Pilots strap a battery of up to 1 kg on top of this quadcopter, and it must neither slide nor rub on screw heads. Design the layer between pack and roof plate.

Datum: x from the centreline, y forward, z up from the plate's top face.
- The plate's rear edge is at y −73. A hole for the battery lead starts at y 67.
- Straps pass through notches in the plate's sides that reach in to x ±14.7, at y −48 to −28 and 29.5 to 55.5.
- Screw heads, 5.7 mm wide and standing 1 mm proud, sit at (±13, −5) and (±13, −70). They must stay reachable with the layer in place.

At full thrust the pack presses down with 47 N. Expect dust, damp and 40 °C; 1,500 a year.

Grip and a little give are what count, so the pad is soft PVC, moulded in one piece and stuck down with an adhesive back.

It is 3 mm thick. The screw heads stand 1 mm proud, so the pack rides 2 mm above them. At 22.6 mm wide it stays 3.4 mm inside the strap notches on each side, and the straps can't drag its edges up.

It is about 127 mm long, from just ahead of the plate's rear edge to almost 11 mm short of the lead hole. Both ends are pointed. At the tail a square end would cover part of the two screw heads at y −70; the point leaves them free. Round bites of 3.6 mm radius clear the pair at y −5.

The upper half is set in by 1 mm all round, so a pack pushed on from the side more than 1.5 mm above the plate meets a step and not the glued edge. One slid along the plate itself still butts against the glued edge and can peel it, so the pack should be set down from above.

CAD program (build123d, mm):

```python
"""Battery pad."""

import math
from build123d import *

POST_X = 13
BAY_POSTS = (-5, 90)
PAD_EDGE, PAD_T, PAD_RIM = [(0, -71.5, 2), (11.3, -65, 2), (11.3, 50, 2), (0, 56.5, 2)], 3, 1


def sin(degrees):
    return math.sin(math.radians(degrees))


def cos(degrees):
    return math.cos(math.radians(degrees))


def outline(corners, plane=Plane.XY):
    """A sketch through corners (x, y, radius)."""
    points, bends = [Vector(*c[:2]) for c in corners], []
    for k, (here, corner) in enumerate(zip(points, corners)):
        back, on = (points[k - 1] - here).normalized(), (points[(k + 1) % len(points)] - here).normalized()
        radius, half = sum(corner[2:]), back.get_angle(on) / 2
        tangent, bulge = radius * cos(half) / sin(half), radius / sin(half) - radius
        bends.append([here + back * tangent, here + (back + on).normalized() * bulge, here + on * tangent] if radius else [here])
    edges = []
    for before, bend in zip(bends[-1:] + bends, bends):
        edges.append(Edge.make_line(before[-1], bend[0]))
        if len(bend) > 1:
            edges.append(Edge.make_three_point_arc(*bend))
    with BuildSketch(plane) as sketch:
        add(Face(Wire(edges)))
    return sketch.sketch


def mirrored(half):
    """The corners of a right half, and those of its left half."""
    return [*half, *[(-c[0], *c[1:]) for c in reversed(half) if c[0]]]


def pairs(x, *ys):
    return [(s * x, y) for y in ys for s in (1, -1)]


def drilled(points, d):
    with BuildSketch() as holes:
        with Locations(*points):
            Circle(d / 2)
    return holes.sketch


with BuildPart() as pad:
    for inset, height in ((0, PAD_T / 2), (PAD_RIM, PAD_T)):
        with BuildSketch():
            add(outline(mirrored(PAD_EDGE)))
            if inset:
                offset(amount=-inset)
            add(drilled(pairs(POST_X, BAY_POSTS[0]), 2 * (3.6 + inset)), mode=Mode.SUBTRACT)
        extrude(amount=height)

result = pad.part
```
